- Carries a lamp's shade, 0.7 kg in all, and turns on the arm's hinge.
- Datum: hinge centre; "behind" is along the hinge axis.
- The arm's half is a Ø28 ball with a face 2 mm behind the centre and a Ø9.9 post up to 12.5 mm.
- A stop pin, Ø3, stands 3.5 mm out of that face at radius 8 mm, 90° from the arm's line. The shade must stop at 74° and 180° from the arm's line, on the side away from the pin.
- A fibre washer, 22 × 27 × 1 mm, goes on the face and needs centring. A Ø17 washer presses from behind, its front 11 mm behind the centre. Together they press with 410 N.
- The clamping nut's wings sweep a radius of 23 mm.
- The shade's cup, Ø68, hangs on an M10×1 threaded tube that needs 9 mm of grip. A Ø4.4 loom comes out of the tube into the hinge.
- 3,000 a year.

Starting from a Ø28 ball with a Ø16 stem, I mill the ball down to a cheek, 3 to 11 mm behind the centre. C360 brass suits the turning, milling and fine thread, and no die is needed.

The cheek's back is a flat of Ø17.3, which just takes the washer. A step on its front, Ø21.8 × 0.7 mm, centres the fibre washer and stays 0.3 mm off the arm's half. The bore is Ø10 on the Ø9.9 post.

A curved groove, 3.5 mm wide and 3 mm deep at radius 8 mm, runs over the pin. Its ends stop the shade after 106°. The pin's tip keeps 0.5 mm from the groove's floor.

The stem ends 25 mm from the centre, so the nut's wings clear the cup by 2 mm. The M10×1 thread is 10.5 mm deep, and its drilled hole opens into the hinge for the loom.

CAD program (CadQuery, mm):

```python
"""Swivel stem."""

from math import asin, cos, degrees, radians, sin, tan
import cadquery as cq

NIPPLE_D = 10
FINE_PITCH = 1
NECK_GAP = 0.6
SWIVEL_D = 28
SWIVEL_NECK = 16
STEM_L = 25
SWIVEL_OPEN = 86
TILT = (-12, 180 - SWIVEL_OPEN)  # from the shade just past plumb to the shade in line with the arm
SPLIT, CHEEK_BACK = 3, 11  # the cheek's two faces, behind the centre
FIBRE_RING, REGISTER_H, WASHER_PLAY = (22, 27, 1), 0.7, 0.2  # friction washer, centred by a step on the cheek
REGISTER_D = FIBRE_RING[0] - WASHER_PLAY
POST_D = 10
TRACK_R, GROOVE_W, GROOVE_DEPTH = 8, 3.5, 3  # stop groove
PIN_D = 3
PIN_AT = 90
STEM_TAP = 10.5


def slope(angle):
    return tan(radians(angle))


def polar(r, angle):
    return r * cos(radians(angle)), r * sin(radians(angle))


def tapped(x, d, pitch, depth):
    """A blind thread, drilled two pitches deeper than it is tapped."""
    drill_r = (d - pitch) / 2
    drill_end = x - depth - 2 * pitch
    return (
        cq.Workplane("XY")
        .polyline([
            (x, 0),
            (x, d / 2),
            (x - depth, d / 2),
            (x - depth, drill_r),
            (drill_end, drill_r),
            (drill_end - drill_r * slope(31), 0),
        ])
        .close()
        .revolve(360, (0, 0, 0), (1, 0, 0))
    )


STEM_ENDS = [-SWIVEL_OPEN - a for a in TILT]
PIN_SLACK = degrees(asin((GROOVE_W - PIN_D) / 2 / TRACK_R))
GROOVE_ENDS = PIN_AT - STEM_ENDS[0] + PIN_SLACK, PIN_AT - STEM_ENDS[1] - PIN_SLACK

face = cq.Workplane("XY", origin=(0, 0, SPLIT))

# stop groove
start, end = GROOVE_ENDS
middle = (start + end) / 2
inner, outer = TRACK_R - GROOVE_W / 2, TRACK_R + GROOVE_W / 2
groove = (
    face.moveTo(*polar(outer, start))
    .threePointArc(polar(outer, middle), polar(outer, end))
    .tangentArcPoint(polar(inner, end), relative=False)
    .threePointArc(polar(inner, middle), polar(inner, start))
    .tangentArcPoint(polar(outer, start), relative=False)
    .close()
    .extrude(GROOVE_DEPTH, both=True)
)

result = (
    cq.Workplane("XY")
    .sphere(SWIVEL_D / 2)
    .rotate((0, 0, 0), (0, 1, 0), 90)
    .union(cq.Workplane("YZ").circle(SWIVEL_NECK / 2).extrude(STEM_L))
    .cut(
        cq.Workplane("XY", origin=(0, 0, CHEEK_BACK))
        .box(2 * SWIVEL_D, 2 * SWIVEL_D, SWIVEL_D, centered=(True, True, False))
    )
    .cut(face.circle(SWIVEL_D / 2 + NECK_GAP).extrude(-SWIVEL_D))
    .union(face.circle(REGISTER_D / 2).extrude(-REGISTER_H))
    .cut(cq.Workplane("XY").circle(POST_D / 2).extrude(SWIVEL_D))
    .cut(groove)
    .cut(tapped(STEM_L, NIPPLE_D, FINE_PITCH, STEM_TAP))
)
```
